Our sensor mast ends in an aluminium heel, 90 mm outside with a 50 mm bore, cut to the deck's slope and welded to the middle of a foot. You are designing that foot. It sits on a 3 mm aluminium deck with a 12 mm backing plate beneath, and must come off with ordinary spanners when the boat travels. Below deck a frame and a bulkhead stand 130 mm aft and forward of the mast's centre, so nuts and tools must stay between them. The mast's cables pass down through the heel's bore. At 3 g the mast loads the foot with 1.04 kN m, from any side. Welded 5052 yields at 65 MPa. Sea air and spray. Six a year.

A moment from any side calls for a square foot with a bolt in each corner. It is laser-cut from 20 mm 5052 plate, 220 mm square with 15 mm corners.

Four M12 bolts stand on a 170 mm square in 13.5 mm holes. Two of them hold a pull square to a side: 1.04 kN m / (2 × 170 mm) = 3.1 kN each. Across a corner one bolt takes 4.3 kN, still light work for M12. Their axes lie 85 mm from the centre and so 45 mm from the frame and bulkhead, which leaves room for a socket.

Between bolts and heel the plate bends over a 40 mm arm: 6.1 kN × 40 mm = 245 N m on a section of 14.7 cm³, or 17 MPa. Across a corner the arm is 75 mm and the stress 22 MPa. That is about a third of the welded yield, so no gussets are needed and water has nowhere to lodge. The 50 mm middle hole continues the heel's bore, so the cables meet no step.

The model, in build123d:

```python
"""Mast foot."""

from build123d import *

MAST_FOOT = 220
MAST_FOOT_T = 20
MAST_BOLTS = 170
MAST_CABLE_D = 50
CLEAR = {5: 5.5, 6: 6.6, 8: 9, 10: 11, 12: 13.5}


def corners(w, h):
    return [(x * w / 2, y * h / 2) for x in (-1, 1) for y in (-1, 1)]


LOW, CUT = (Align.CENTER, Align.CENTER, Align.MIN), Mode.SUBTRACT


def rod(d, z0, z1, at=((0, 0),), mode=Mode.ADD):
    with Locations(*((x, y, z0) for x, y in at)):
        Cylinder(d / 2, z1 - z0, align=LOW, mode=mode)


def block(w, h, z0, z1, r=0, at=((0, 0),), mode=Mode.ADD, taper=0):
    face = Face.make_rect(w, h)
    face = face.fillet_2d(r, face.vertices()) if r else face
    with Locations(*((x, y, z0) for x, y in at)):
        add(Solid.extrude_taper(face, (0, 0, z1 - z0), taper) if taper else Solid.extrude(face, (0, 0, z1 - z0)), mode=mode)


length = MAST_FOOT
width = MAST_FOOT
thickness = MAST_FOOT_T

with BuildPart() as foot:
    block(length, width, 0, thickness, 15)
    rod(MAST_CABLE_D, 0, thickness, mode=CUT)
    rod(CLEAR[12], 0, thickness, corners(MAST_BOLTS, MAST_BOLTS), CUT)

result = foot.part
```
